- Holds a 10 cc dispensing barrel upright on a moving head, and carries the air valve. The operator changes barrels by hand, without tools.
- Datum: barrel axis, and the underside of the barrel's rim.
- Barrel: 19 diameter, rim 24, with two ears reaching 15.5 from the axis.
- The barrel's air cap turns two hooks under the ears. They are 2.5 thick and lie between 12.3 and 18 from the axis.
- Head plate: 19 behind the axis, with M4 screws at ±11, 36 below the datum, entering 6.5.
- Air valve, 45 g, in front: M3 screws 5 to the right, 9 and 41 below.
- Moves at 300 mm/s; glue gets on it.
- 150 a year.

The hooks need room under the ears, so the barrel can't sit on a flat block. I mill a collar on top, 24 mm across and 3 high. The rim rests on it, and the hooks pass with 0.5 mm below them and 0.3 beside them.

The body is a 6061 block, 34 x 38 x 44 mm, bored 19.2 through, so a barrel drops in with 0.2 mm of play. A block this size is quick to mill and needs no tooling at 150 a year.

Its depth puts the back on the head plate and leaves 9.4 mm of wall front and rear. The valve's M3 threads, 6 deep, and the plate's M4 threads, 8 deep, stay clear of the bore. The right wall is 7.4 mm thick and has an M4 thread 12 mm below the rim for a thumb screw, which grips the barrel.

The part in CadQuery (millimetres):

```python
"""Barrel clamp. About the barrel's axis, standing on z = 0."""

import cadquery as cq

SIDES = (-1, 1)
PITCH = {2.5: 0.45, 3: 0.5, 4: 0.7, 5: 0.8, 6: 1, 8: 1.25, 20: 1.5}  # ISO metric; M20 fine
LEAD_IN = 0.4
POST_Y = 430
SLIDER_TOP = 57
GUIDE_12 = dict(w=12, h=8, pitch=25, top=13, gap=3, wide=27, long=34.7, block=21.7, along=15, across=20, deep=3.5)
CARRIAGE_Y = POST_Y - GUIDE_12["top"]
CARRIAGE_T = 10
Z_Y = CARRIAGE_Y - CARRIAGE_T
HEAD_T = 8
HEAD_Y = Z_Y - SLIDER_TOP - HEAD_T
NEEDLE_Y = 323
CLAMP_W, CLAMP_FRONT, CLAMP_Z, CLAMP_H, CLAMP_SCREWS, CLAMP_SET_Z = 34, 304, 497, 44, [(s * 11, 508) for s in SIDES], 532
CLAMP_COLLAR, CLAMP_COLLAR_H = 24, 3  # it lifts the barrel's ears, so that the air cap's hooks pass under them
BARREL_D = 19
VALVE_X = 5
VALVE_Z = 521
VALVE_SCREWS = (-18, 14)


def tap(body, face, points, m, depth):
    """Blind threads, drilled three pitches deeper."""
    return (
        body.copyWorkplane(face)
        .pushPoints(points)
        .hole(m, depth)
        .pushPoints(points)
        .hole(round(m - PITCH[m], 2), depth + 3 * PITCH[m])
    )


front, back = CLAMP_FRONT - NEEDLE_Y, HEAD_Y - NEEDLE_Y
clamp = (
    cq.Workplane("XY", origin=(0, (front + back) / 2, 0))
    .box(CLAMP_W, back - front, CLAMP_H, centered=(True, True, False))
    .copyWorkplane(cq.Workplane("XY", origin=(0, 0, CLAMP_H)))
    .circle(CLAMP_COLLAR / 2)
    .extrude(CLAMP_COLLAR_H)
    .copyWorkplane(cq.Workplane("XY", origin=(0, 0, CLAMP_H + CLAMP_COLLAR_H)))
    .hole(BARREL_D + 0.2)
)

# A seat with a lead-in.
clamp = clamp.faces(">Z").edges(cq.selectors.RadiusNthSelector(0)).chamfer(LEAD_IN)

clamp = tap(
    clamp,
    cq.Workplane("ZX", origin=(0, back, 0)),
    [(z - CLAMP_Z, x) for x, z in CLAMP_SCREWS],
    4,
    8,
)
clamp = tap(
    clamp,
    cq.Workplane("XZ", origin=(0, front, 0)),
    [(VALVE_X, VALVE_Z + z - CLAMP_Z) for z in VALVE_SCREWS],
    3,
    6,
)
clamp = clamp.copyWorkplane(
    cq.Workplane("YZ", origin=(CLAMP_W / 2, 0, CLAMP_SET_Z - CLAMP_Z))
).hole(4, CLAMP_W / 2)

result = clamp
```
